Please design the piece that joins a bought gripper to the arm's tool adapter. One goes on each arm, 200 a year. Take z from the adapter's face, with x up.

The adapter has a round pilot of 31.46 mm, 4 mm high, and four M6 cap screws pass through to threads behind it on a 50 mm circle at 45°. A 6 mm dowel stands 2.5 mm out at x = 25.

The gripper's rear face lies at z = 27. It is 66 mm high and 60 mm wide with 11 mm bevels, plus a ridge 38 mm wide that rises to x = 38 and meets the bevels in 4.2 mm radii. The outline should carry on without a step. A round boss of 46.8 mm stands 3 mm out of that face.

Two side plates tie the gripper on. They lie against the flanks, which are 60 mm apart, each with two M4 screws at z = 15, x = ±12.5.

The tool weighs 2 kg with its load, about 2.2 N·m at the adapter. The last joint can add 36 N·m about the axis. Every gram here loads the whole arm.

What is asked for is a short, light cup: a floor to bolt through and walls that take the side plates. I mill it from 6061-T6, which suits 200 a year, and anodise it black.

The floor is 6 mm thick with a 31.5 mm bore for the pilot. The dowel's hole is 2.8 mm deep, so the pin never bottoms and the floor stays closed behind it.

The pocket is 47 × 57 mm. Its width clears the 10 mm heads of the M6 screws by 0.8 mm and takes the gripper's 46.8 mm boss with 0.2 mm of play. That leaves 6.5 mm of side wall, nine turns for the M4 screws. At 36 N·m the two flanks, 60 mm apart, carry 36 000 / 60 = 600 N each.

The ridge starts at z = 6 and is hollowed to 3 mm walls, since it only continues the gripper's outline.

The part in CadQuery (millimetres):

```python
"""Gripper mount. A cup that continues the gripper's section and holds the four tool screws.
The adapter's face lies at z = 68 here, and x is up."""

import cadquery as cq

LEAD_IN = 0.4  # chamfer at the mouth of the pilot's bore
CLEARANCE = {2: 2.4, 2.5: 2.9, 3: 3.4, 4: 4.5, 6: 6.6}
DOWEL_PLAY = 0.02
ISO_CIRCLE = 50
ISO_RECESS = 31.5
ISO_DOWEL = 6
ADAPTER_END = 68
MOUNT_END = 95
MOUNT_FLOOR = 6
MOUNT_POCKET = 47
MOUNT_POCKET_HIGH = 57
MOUNT_CORNER = 6
GRIPPER_WIDE, GRIPPER_HIGH, GRIPPER_BEVEL = 60, 66, 11
RIDGE_TOP, RIDGE_FROM = 38, 74
RIDGE_WALL = 3  # the mount's ridge is hollow
SIDE_SCREW_ROWS, SIDE_SCREW_PITCH = (83, 110), 25
JAW_FILLET = 4.2


def gripper_body(z, end):
    """The gripper's bevelled section, without the ridge, from z to end."""
    return (
        cq.Workplane("XY", origin=(0, 0, z))
        .rect(GRIPPER_HIGH, GRIPPER_WIDE)
        .extrude(end - z)
        .edges("|Z")
        .chamfer(GRIPPER_BEVEL)
    )


def mount_pocket():
    return (
        cq.Workplane("XY", origin=(0, 0, ADAPTER_END + MOUNT_FLOOR))
        .rect(MOUNT_POCKET_HIGH, MOUNT_POCKET)
        .extrude(MOUNT_END)
        .edges("|Z")
        .fillet(MOUNT_CORNER)
    )


def ridge_bay():
    length = 3 * MOUNT_CORNER
    return (
        cq.Workplane("XY", origin=(RIDGE_TOP - RIDGE_WALL - length / 2, 0, RIDGE_FROM + RIDGE_WALL))
        .rect(length, GRIPPER_WIDE - 2 * (GRIPPER_BEVEL + RIDGE_WALL))
        .extrude(MOUNT_END)
        .edges("|Z")
        .fillet(MOUNT_CORNER)
    )


def tool_screws():
    return (
        cq.Workplane("XY", origin=(0, 0, ADAPTER_END))
        .polarArray(ISO_CIRCLE / 2, 45, 360, 4)
        .circle(CLEARANCE[6] / 2)
        .extrude(MOUNT_FLOOR + 0.5)
    )


def tool_dowel():
    """A reamed blind hole, drilled a little deeper."""
    d, depth, run_out = ISO_DOWEL + DOWEL_PLAY, 2.8, 0.6
    drill = d - 0.2
    drill_depth = depth + run_out
    return (
        cq.Workplane("XZ", origin=(ISO_CIRCLE / 2, 0, ADAPTER_END))
        .polyline([
            (0, 0),
            (d / 2, 0),
            (d / 2, depth),
            (drill / 2, depth),
            (drill / 2, drill_depth),
            (0, drill_depth + 0.3 * drill),
        ])
        .close()
        .revolve(360, (0, 0, 0), (0, 1, 0))
    )


def side_plate_screws():
    """A row of side plate screws, on both sides."""
    return (
        cq.Workplane("XZ", origin=(0, 0, SIDE_SCREW_ROWS[0]))
        .pushPoints([(-SIDE_SCREW_PITCH / 2, 0), (SIDE_SCREW_PITCH / 2, 0)])
        .circle(4 / 2)
        .extrude(GRIPPER_WIDE, both=True)
    )


ridge = cq.Workplane("XY", origin=(0, 0, RIDGE_FROM)).box(
    RIDGE_TOP,
    GRIPPER_WIDE - 2 * GRIPPER_BEVEL,
    MOUNT_END - RIDGE_FROM,
    centered=(False, True, False),
)
cup = (
    gripper_body(RIDGE_FROM, MOUNT_END)
    .union(ridge)
    .edges("|Z")
    .filter(lambda e: abs(e.Center().x - GRIPPER_HIGH / 2) < 0.01)
    .fillet(JAW_FILLET)
)

result = (
    gripper_body(ADAPTER_END, RIDGE_FROM)
    .union(cup)
    .cut(mount_pocket())
    .cut(ridge_bay())
    .cut(cq.Workplane("XY").circle(ISO_RECESS / 2).extrude(MOUNT_END))
    .faces("<Z")
    .edges("%CIRCLE")
    .chamfer(LEAD_IN)
    .cut(tool_screws())
    .cut(tool_dowel())
    .cut(side_plate_screws())
)
```
